The rear of a solar laminator is closed by lift-off doors, one to each bay of 3,520 mm. Heights are from the top of the waist rail on which a door stands, depths from the outer skin.

- A pull rail runs behind the doors. It is a channel 120 high and 3 thick, open to the front, with its middle at height 750 and its front edge 5 deep. At each seam between bays its flanges have a hole of 17, centred 19 deep.
- Drums of 416 leave under this rail once the door is off.
- A beam starts at height 918.
- Two people must take the door off without tools.
- An inductive guard switch on the rail must sense the door 5 to 6 before it.
- Warm air must get out, but no finger in.
- The vents should show the modules' direction, to the right as seen from outside.
- Make 1,080 a year.

Two people have to lift this door off, so weight and grip come first. DC01 sheet of 1.5 makes a pan of 3,516 x 900 that weighs about 38 kg. Flanges 25 deep stiffen it, and steel triggers the inductive switch. Laser and brake need no press tools, and powder coats it.

- **Hooks:** each side flange is notched round the rail. A nose at the notch's top, slanted at 30 degrees, drops into the rail's hole. Pulling the door out by 20 lifts it 12. The notch has 16 to spare below the rail, and 18 is free under the beam.
- **Hand holes:** 36 x 110, one near each end, at the rail's height. The channel closes them from behind, so no hand reaches the machinery. Each hand carries about 19 kg on their edges, which the laser leaves sharp, so 0.3 is ground off them at 45 degrees, front and back, before coating.
- **Vents:** five arrows of 29 slots each. The slots are 4 wide, too narrow for a finger. Each arrow stands 10 left of the middle of its fifth of the bay, which leaves 18.5 of sheet between the left arrow's top slot and the left hand hole. Another 20 to the left, that slot would run 1.5 into the hole and leave sharp points where a hand grips.
- **Drains:** four slots in each long fold let the wash run out before coating.

CAD program (CadQuery, mm):

```python
"""Rear door.

The origin is the middle of its outer face, 450 above the top of the waist rail; seen from outside, x runs to the right, y up and z outward.
"""

import math
import cadquery as cq

BODY_W = 3650
DOOR_PITCH, DOORS = 720, 44
BODY_L = DOOR_PITCH * DOORS
STATIONS = ("cooling", "curing", "laminating")
STATION_L = BODY_L / len(STATIONS)
SKIN_X = BODY_W / 2
FRAME_X = SKIN_X - 50  # outer face of sills and columns
SHEET = 1.5
PANEL_DEPTH = 25
SEAM = 4
DOOR_BOTTOM, DOOR_TOP = 832, 1732
PULL_L, PULL_W = 110, 36
DOOR_PULL_IN = 52
DOOR_RAIL_H = 120
RAIL_DEPTH = 45
HOOK_ANGLE = 30
HOOK_L = 12
HOOK_LIFT = 16
DRAIN_W = 5
CHEVRON_W, CHEVRON_H, CHEVRON_STEP, VENT_W, VENT_PITCH = 185, 560, 23, 4, 20
REAR_PANELS = 3  # to a station and row
REAR_PITCH = STATION_L / REAR_PANELS
REAR_RAIL_UP = 300  # the rail's middle above the door's: drums of 416 leave through the 690 under the rail


def span(size, middle=0):
    return middle - size / 2, middle + size / 2


def folded(plane, across, depth, thick):
    """Section of a sheet bent at right angles; the usual inside radius is one thickness."""
    outer = across / 2
    inner = outer - thick
    bend = 2 * thick
    return (
        cq.Workplane(plane)
        .moveTo(-outer, -depth)
        .lineTo(-outer, -bend)
        .tangentArcPoint((bend, bend))
        .lineTo(outer - bend, 0)
        .tangentArcPoint((bend, -bend))
        .lineTo(outer, -depth)
        .lineTo(inner, -depth)
        .lineTo(inner, -bend)
        .tangentArcPoint((-thick, thick))
        .lineTo(bend - outer, -thick)
        .tangentArcPoint((-thick, -thick))
        .lineTo(-inner, -depth)
        .close()
    )


def pan(width, height, depth, thick, drains=0):
    """A sheet with its face on z = 0 and four flanges folded back."""
    sheet = folded("XZ", width, depth, thick).extrude(height / 2 - 2 * thick, both=True)
    sheet = sheet.union(folded("YZ", height, depth, thick).extrude(width / 2 - 2 * thick, both=True))
    if drains:  # slots that part the long folds and let the wash run out before coating
        slots = cq.Workplane("XY").rarray(width / (drains + 1), height, drains, 2).box(DRAIN_W, 6 * thick, 6 * thick)
        sheet = sheet.cut(slots)
    return sheet


def windows(places, width, height, corner=0, thick=SHEET):
    cutter = cq.Workplane("XY").pushPoints(places).rect(width, height).extrude(-thick)
    if corner:
        cutter = cutter.edges("|Z").fillet(corner)
    return cutter


def chevron_slots(middles, pointing, height=CHEVRON_H):
    """Arrows of vent slots that point the way of the work."""
    rows = round(height / VENT_PITCH / 2)
    places = [(x + pointing * CHEVRON_STEP * (rows / 2 - abs(k)), k * VENT_PITCH) for x in middles for k in range(-rows, rows + 1)]
    return windows(places, CHEVRON_W, VENT_W)


def hook_notches(width, top, bottom):
    """Notches for the rail in both side flanges, with slanted hooks that hang in its holes"""
    seat, tip = FRAME_X + RAIL_DEPTH - SKIN_X, top - HOOK_L * math.tan(math.radians(HOOK_ANGLE))
    return (
        cq.Workplane("YZ")
        .polyline([(bottom, -PANEL_DEPTH), (tip, -PANEL_DEPTH), (top, HOOK_L - PANEL_DEPTH), (top, seat), (bottom, seat)])
        .close()
        .extrude(width / 2, both=True)
    )


pitch = REAR_PITCH
chevrons = 5
pointing = 1
rail_up = REAR_RAIL_UP

result = (
    pan(pitch - SEAM, DOOR_TOP - DOOR_BOTTOM, PANEL_DEPTH, SHEET, drains=chevrons - 1)
    .cut(chevron_slots([(k + 0.5) * pitch / chevrons - pitch / 2 - 10 * pointing for k in range(chevrons)], pointing))  # 18.5 clear of the left hand hole
    .cut(windows([(x, rail_up) for x in span(pitch - 2 * DOOR_PULL_IN)], PULL_W, PULL_L, 4))  # hand holes: edges ground 0.3 at 45 degrees, drawn sharp
    .cut(hook_notches(pitch, rail_up + DOOR_RAIL_H / 2, rail_up - DOOR_RAIL_H / 2 - HOOK_LIFT))
)
```
